A motor shaft drives a strain wave gear through this plug, which bends a thin ball bearing into an oval. Heights are from the bearing's motor-side face, positive toward the output.

- Bearing: bore 45.2 mm, 9 mm wide, to be bent 0.6 mm out and in. Its snap-in ball cage could creep out toward the output.
- Shaft: plain, 14 mm, from the motor side, ending at 13 mm.
- Clamping bush: 26 mm across, 17 mm long, tightened from the output side, with screw heads 3 mm high.
- Screw heads on the slowly turning output begin at 15 mm; the bore around the motor end is 60 mm.
- The fitter gauges the depth from the output side.
- 3.7 Nm peak, 5,600 rpm, thrust either way.
- The shop can't grind ovals. Yearly quantity: 600.

Since the oval can't be ground, it is finish-milled, in the same holding that bores the bush's seat. The two then run true to each other, which matters at 5,600 rpm. The body is turned from 42CrMo4.

The cam is an ellipse of 46.41 × 44.01 mm. Its girth is that of a 45.22 mm circle, a light press in the bearing.

The plug is 19 mm long. A 17 mm deep, 26 mm bore takes the whole bush, and its 2 mm floor has a 15 mm hole for the shaft. The output end lies at 10.5 mm, so the bush's screw heads stop at 13.5 mm, 1.5 mm short of those on the output.

On that end a 47 mm shoulder stops the bearing, and a 53 mm flange, 1 mm thick, keeps the cage in. Its flat face is where the depth gauge rests. The bearing goes on over the 42 mm hub, and a groove there takes a standard 42 × 1.75 circlip against reverse thrust.

The model, in build123d:

```python
"""Wave plug. Z = 0 is the hub's motor end, 8.5 mm before the bearing's motor-side face; +Z points toward the output."""

from build123d import *

EDGE = 0.3  # broken edges
LEAD = 0.5  # lead-in chamfers
WAVE = 0.6  # how far the cam bends the bearing, out on one axis and in on the other
WAVE_BORE = 45.2
WAVE_H = 9
PLUG_H = 19
PLUG_FLANGE_D, PLUG_FLANGE_H = 53, 1
PLUG_SHOULDER_D, PLUG_SHOULDER_H = 47, 0.5
PLUG_HUB_D, PLUG_HUB_LEAD, PLUG_SHAFT_HOLE = 42, 1, 15
PLUG_HUB_H = PLUG_H - PLUG_FLANGE_H - PLUG_SHOULDER_H - WAVE_H
PLUG_RELIEF_D, PLUG_RELIEF_W = 26.4, 1.3  # at the floor of the bore
CAM_PRESS = 0.01
CLIP_GROOVE_D = 39.5
CLIP_GROOVE_W = 1.85
BUSH_D = 26
BUSH_H = 17


def half_section(corners):
    """A half section about Z from corners (diameter, z, break): a positive break is a chamfer, a negative one a radius."""
    with BuildSketch(Plane.XZ) as section:
        with BuildLine():
            Polyline([(d / 2, z) for d, z, *_ in corners], close=True)
        make_face()
        for d, z, size in sorted((corner for corner in corners if len(corner) == 3), key=lambda corner: abs(corner[2])):
            vertex = section.vertices().sort_by_distance((d / 2, z))[0]
            chamfer(vertex, size) if size > 0 else fillet(vertex, -size)
    return section.sketch


def oval(d, wave=WAVE):
    """Half axes of a circle of diameter d, as the cam bends it."""
    return d / 2 + wave, d / 2 - wave


PLUG_FLOOR = PLUG_H - BUSH_H
CLIP_SEAT = PLUG_HUB_H - CLIP_GROOVE_W
PLUG_SECTION = [
    (PLUG_SHAFT_HOLE, 0, EDGE), (PLUG_HUB_D, 0, PLUG_HUB_LEAD), (PLUG_HUB_D, CLIP_SEAT), (CLIP_GROOVE_D, CLIP_SEAT),
    (CLIP_GROOVE_D, PLUG_HUB_H), (PLUG_SHOULDER_D, PLUG_HUB_H),
    (PLUG_SHOULDER_D, PLUG_H - PLUG_FLANGE_H), (PLUG_FLANGE_D, PLUG_H - PLUG_FLANGE_H), (PLUG_FLANGE_D, PLUG_H, EDGE),
    (BUSH_D, PLUG_H, LEAD), (BUSH_D, PLUG_FLOOR + PLUG_RELIEF_W), (PLUG_RELIEF_D, PLUG_FLOOR + PLUG_RELIEF_W), (PLUG_RELIEF_D, PLUG_FLOOR), (PLUG_SHAFT_HOLE, PLUG_FLOOR)]

with BuildPart() as plug:
    revolve(half_section(PLUG_SECTION), Axis.Z)
    with BuildSketch(Plane.XY.offset(PLUG_HUB_H)):
        Circle(PLUG_FLANGE_D / 2)
        Ellipse(*oval(WAVE_BORE + CAM_PRESS), mode=Mode.SUBTRACT)
    extrude(amount=WAVE_H, mode=Mode.SUBTRACT)
    chamfer(plug.edges().filter_by(GeomType.ELLIPSE).sort_by(Axis.Z)[0], EDGE)

result = plug.part
```
